Customers' C-mount cameras stand upright on a hardness tester, and this tube joins them to the microscope's optics block inside. With z = 0 at the block's top face, the block offers an M16 x 1 thread 7.5 deep round a 10 light passage; a lens 12 across and 3 thick must sit at z = 0 to 3, and the camera's shoulder at z = 77.5, with its 1 inch, 32 thread above that, 4 deep. The housing's cover is lowered over the fitted tube, has a 31.5 hole for it, and forms a well with its floor at z = 77.3 that the camera mustn't rest on; stray reflections would spoil the picture; 120 tubes are made a year.

Focus at the camera depends on the distance from lens to camera shoulder, so one piece carries both, turned from 6061.

The foot has 4 of M16 thread and an undercut, and a 22 shoulder that seats on the block in a ring 3 wide and squares the tube to it. Both of the tube's threads are right-handed and nothing in the part locks the foot, so a customer who unscrews a camera can unscrew the tube with it. The foot therefore goes in with thread locker, and with the activator that anodised threads need; the lens must be in its place before that. The lens goes in from below, through a 12 bore, against a step at z = 3. Above that the bore narrows to 11, wider than the 10 light passage.

At the top a flange 30 across and 3 thick forms the camera's shoulder. It gives the camera a ring 2.3 wide to seat on, passes the cover's hole with 0.75 a side, and stands 0.2 above the well's floor, so the camera bears on the tube and not on the cover. The thread above it is 4 high including a 1.2 undercut, which lets the camera screw down to the shoulder.

Black anodising dulls reflections in the bore, but not enough: light that grazes a smooth wall, 11 wide and 78.5 long, at a few degrees is mirrored to the camera even by a black one. The bore therefore has an M12 x 1 thread, for which 11 is the core size, cut with a long tap from the top down to z = 10 and before anodising. Light that grazes at 3 degrees sinks only 0.04 while it crosses a groove 0.7 wide, so it meets the next flank at 60 + 3 = 63 degrees and is turned by 126, back toward the lens. The crests, 0.3 wide, stay smooth, and so do the last 7, which keep the tap's lead off the lens's step: 71.5 x 0.3 + 7 = 28 of the 78.5, or about a third of the mirror that a plain bore would be. Threaded lens tubes commonly have such crests.

The model, in CadQuery:

```python
"""Camera tube."""

import cadquery as cq

LEAD_IN = 0.5

OPTICS_Z = 320
OPTICS_H = 46
C_MOUNT_D = 25.4
C_MOUNT_L = 4
RELAY_D, RELAY_T, CAMERA_BORE = 12, 3, 11  # the lens that makes the camera parfocal with the eyepiece
GLARE_D, GLARE_Z = 12, 10  # M12 x 1, drawn at its full diameter: breaks up grazing light from the top down to this height
C_MOUNT_Z = 443.5
CAMERA_L = C_MOUNT_Z - OPTICS_Z - OPTICS_H

tube = (
    cq.Workplane("XY", origin=(0, 0, -6))
    .circle(16 / 2).extrude(4)  # M16 x 1, fitted with thread locker and activator
    .faces(">Z").workplane().circle(14.6 / 2).extrude(2)
    .faces(">Z").workplane().circle(22 / 2).extrude(CAMERA_L - 3)
    .faces(">Z").workplane().circle(30 / 2).extrude(3)
    .faces(">Z").workplane().circle(24.2 / 2).extrude(1.2)
    .faces(">Z").workplane().circle(C_MOUNT_D / 2).extrude(C_MOUNT_L - 1.2)
    .faces("<Z or >Z").edges().chamfer(LEAD_IN)
    .faces(">Z").workplane().hole(CAMERA_BORE)
    .faces(">Z").workplane().hole(GLARE_D, CAMERA_L + C_MOUNT_L - GLARE_Z)
    .faces("<Z").workplane().hole(RELAY_D, 3 * RELAY_T)
)

result = tube
```
